Each evaporator of an ice machine is fed from a brazing tee by a short pipe. It carries cold refrigerant, part liquid and part vapour, while freezing and hot gas at harvest. The tee's centre is the datum, x right and y back; everything lies at one height.

The tee's socket faces the front (−y). It has a 10.1 mm bore, is 12 mm deep, and stops the pipe at y −15. The evaporator's tail is a copper tube of 12 mm outside and 10.2 mm inside diameter. Its open end faces left at x 35, y −70.5, and it needs a 12 mm lap. Both joints are torch-brazed.

Design for 32 bar. The pipe must not throttle the flow. Two in a machine, so 3,000 a year.

Both ends are sockets for 10 mm tube, and they lie at right angles in one plane, so a single 90 degree bend joins them. Copper brazes to the copper tail without trouble and bends cold on a tube bender.

The wall is 0.9 mm. At 32 bar the hoop stress is 3.2 × 8.2 / (2 × 0.9) = 15 MPa, low even for copper softened by brazing. The bore stays at 8.2 mm throughout.

I bend it to a centreline radius of 20 mm, twice the diameter, which keeps the tube round without crowding the joints. The legs are 55.5 and 47 mm to the corner, so 35.5 and 27 mm remain straight. Of these, 12 mm at each end goes into a joint, and the bend stays clear of both. The developed length is about 94 mm.

The model, in CadQuery:

```python
"""Feed line."""

import cadquery as cq

ARM_Y = 312
ROW_PITCH = 45
CUP_GRID = (16, 6)
COPPER_WALL = 0.9
LIQUID_D = 10
STOP = 15
FEED_X, GAS_Y = 375, 270
JOINT_X = 422
ROWS_Y = [ARM_Y + (k - (CUP_GRID[1] - 1) / 2) * ROW_PITCH for k in range(CUP_GRID[1])]

d = LIQUID_D
radius = 2 * d  # bent at twice its diameter
end_x, end_y = JOINT_X - FEED_X, ROWS_Y[0] - GAS_Y

path = (
    cq.Workplane("XY")
    .moveTo(0, -STOP)
    .lineTo(0, end_y + radius)
    .tangentArcPoint((radius, end_y), relative=False)
    .lineTo(end_x, end_y)
)

result = (
    cq.Workplane("XZ", origin=(0, -STOP, 0))
    .circle(d / 2)
    .circle(d / 2 - COPPER_WALL)
    .sweep(path)
)
```
